This arm carries the print head of a wall printer toward the wall on two miniature rail blocks, with up to 20 N hanging at the nozzles, 28 mm out from the blocks' mounting faces, and under 0.1 N sideways while printing. From the rear block's centre, positions as forward/up in mm: the blocks are at 0/0 and 48/0, each with M3 threads on a 20 mm square; the drive nut's M4 screws come at 24/18 and 24/29; the sensor plate's at 219/−25 and 219/65; a circuit board's M3 screws at 264 and 346 forward, 68 and 88 up; and the 157 mm high head plate, centred 20 up, has M4 threads in its edge at 370 forward, 49 and 27 below and 67 and 89 above. As far as 165 forward the arm runs inside a housing with room from 22 below to 76 above; it should be light, and 300 a year are needed.

A flat plate on edge suits this load, because the weight bends it across its height. In 6 mm 6061-T6, 84 mm high, 20 N at 330 mm beyond the front block gives 20 × 330³ / (3 × 69,000 × 296,000) = 0.01 mm. The weight also hangs 25 mm beside the plate's middle and twists it by 20 × 25 × 330 / (26,000 × 84 × 6³ / 3) = 0.001 rad, which lowers the nozzles by another 0.03 mm. Both are steady, so they shift the whole print; the twist also tilts the head, by 26 × 0.001 = 0.03 mm across its 26 mm wide nozzle plate. Sideways it is softer, but 0.1 N also moves it only about 0.01 mm.

The rear part keeps to 17 mm below and 67 mm above the rail, inside the housing. At 200 mm forward, beyond the housing's mouth, it steps out to the head plate's full 157 mm. The inner corners of the step have an 8 mm radius.

Laser cutting gives the outline. The holes are then drilled in a jig, since head and blocks must line up. Blocks and head plate are screwed through clearance holes; nut, sensor plate and board use threads in the arm. It is anodised with the threads masked.

CAD program (build123d, mm):

```python
"""Slide arm.

y runs forward and z up. The rear block's centre lies at y = 80, z = 30, and the arm's face on the blocks at x = -13.
The constants are in the machine's frame, which local() and local_yz() shift to the part's origin.
"""

import math
from collections import defaultdict, namedtuple
from build123d import *

X = Vector(1, 0, 0)
Y = Vector(0, 1, 0)
LOW = (Align.CENTER, Align.CENTER, Align.MIN)
PITCH = {3: 0.5, 4: 0.7, 5: 0.8, 6: 1, 8: 1.25}  # ISO metric coarse
CLEAR = {3: 3.4, 4: 4.5, 5: 5.5, 6: 6.6, 8: 9}
DRILL_POINT = 118
CORE_D = 6.8
MAST_Y = 400
PLATE_X = 70
PLATE_W = 270
PLATE_Z = 735
PLATE_Y = MAST_Y - PLATE_W / 2
COVER_T = 1.5
GUIDE_RAIL_Z = 765
GUIDE_BLOCK_Y = (345, 393)
GUIDE_BLOCK_H = 13
GUIDE_BLOCK_HOLES = 20
NUT_BLOCK_Y = 363
NUT_BLOCK_T = 12
NUT_BLOCK_SCREWS = (783, 794)
ARM_T, ARM_Y, ARM_Z, ARM_STEP_Y = 6, 325, (748, 832), 545
ARM_BACK = PLATE_X - GUIDE_BLOCK_H
ARM_X = ARM_BACK - ARM_T
HEAD_FRONT = 720
HEAD_Z = 785
HEAD_H = 160
HEAD_SCREWS_Y = 715
HEAD_PLATE_H = HEAD_H - 2 * COVER_T
HEAD_BOLTS = (-69, -47, 47, 69)
HEAD_BOARD = (90, 28)
HEAD_BOARD_AT = (650, 843)
SENSOR_SCREWS = ((564, 740), (564, 830))
Hole = namedtuple("Hole", "at along d depth blind tap tap_depth ream sink", defaults=(False, 0, 0, 0, 0))


def tapped(at, along, m, depth, blind=False):
    """A thread of size m, through a wall of that depth or, if blind, that deep."""
    return Hole(at, along, m - PITCH[m] if m != 8 else CORE_D, depth + 2.5 * PITCH[m] * blind, blind, m, depth)


def bore(holes):
    """Cuts holes, threads and countersinks in the open part, those of one kind as a pattern."""
    kinds = defaultdict(list)
    for h in holes:
        kinds[h._replace(at=None, along=None)].append(Plane(h.at, z_dir=h.along))
    for h, planes in kinds.items():
        with Locations(*planes):
            if h.tap_depth < h.depth:
                Cylinder((h.ream or h.d) / 2, h.depth, align=LOW, mode=Mode.SUBTRACT)
            if h.tap:
                Cylinder(h.tap / 2, h.tap_depth, align=LOW, mode=Mode.SUBTRACT)
            if h.sink:
                Cone(h.sink / 2, 0, h.sink / 2, align=LOW, mode=Mode.SUBTRACT)
            if h.blind:
                with Locations((0, 0, h.depth)):
                    Cone(h.d / 2, 0, h.d / 2 / math.tan(math.radians(DRILL_POINT / 2)), align=LOW, mode=Mode.SUBTRACT)


def outline(points, radii=None):
    """A polygon, with a radius at the corners that radii lists by their number."""
    with BuildSketch() as sketch:
        Polygon(*points, align=None)
        for k, r in (radii or {}).items():
            fillet(sketch.vertices().sort_by_distance((*points[k], 0))[0], r)
    return sketch.sketch


def prism(section, axis, start, end, mode=Mode.ADD):
    """Extrudes a section in the open part: along X it is drawn in (y, z), along Y in (x, z), along Z in (x, y)."""
    plane = Plane.YZ.offset(start) if axis is X else Plane.XZ.offset(-start) if axis is Y else Plane.XY.offset(start)
    extrude(plane * section, end - start, dir=axis, mode=mode)


def square(w, h=None, at=(0, 0)):
    """The corners of a hole pattern."""
    return [(at[0] + a * w / 2, at[1] + b * (h or w) / 2) for a in (-1, 1) for b in (-1, 1)]


CARRIAGE = Vector(PLATE_X, PLATE_Y, PLATE_Z)


def local(x, y, z):
    return tuple(Vector(x, y, z) - CARRIAGE)


def local_yz(points):
    return [(y - PLATE_Y, z - PLATE_Z) for y, z in points]


GUIDE_BLOCK_SPOTS = [p for y in GUIDE_BLOCK_Y for p in square(GUIDE_BLOCK_HOLES, at=(y, GUIDE_RAIL_Z))]
NUT_BLOCK_SPOTS = [(NUT_BLOCK_Y + NUT_BLOCK_T / 2, z) for z in NUT_BLOCK_SCREWS]
HEAD_BOLT_SPOTS = [(HEAD_SCREWS_Y, HEAD_Z + z) for z in HEAD_BOLTS]
HEAD_BOARD_SPOTS = square(HEAD_BOARD[0] - 8, HEAD_BOARD[1] - 8, HEAD_BOARD_AT)
ARM_HOLES = [*(Hole(local(ARM_X, *p), X, CLEAR[3], ARM_T) for p in GUIDE_BLOCK_SPOTS), *(Hole(local(ARM_X, *p), X, CLEAR[4], ARM_T) for p in HEAD_BOLT_SPOTS),
             *(tapped(local(ARM_X, *p), X, 4, ARM_T) for p in (*NUT_BLOCK_SPOTS, *SENSOR_SCREWS)), *(tapped(local(ARM_X, *p), X, 3, ARM_T) for p in HEAD_BOARD_SPOTS)]

low, high = (HEAD_Z + s * HEAD_PLATE_H / 2 for s in (-1, 1))
points = [(ARM_Y, ARM_Z[0]), (ARM_STEP_Y, ARM_Z[0]), (ARM_STEP_Y, low), (HEAD_FRONT, low), (HEAD_FRONT, high), (ARM_STEP_Y, high), (ARM_STEP_Y, ARM_Z[1]), (ARM_Y, ARM_Z[1])]
with BuildPart() as part:
    prism(outline(local_yz(points), {0: 3, 1: 8, 2: 5, 5: 5, 6: 8, 7: 3}), X, ARM_X - PLATE_X, ARM_BACK - PLATE_X)
    bore(ARM_HOLES)

result = part.part
```
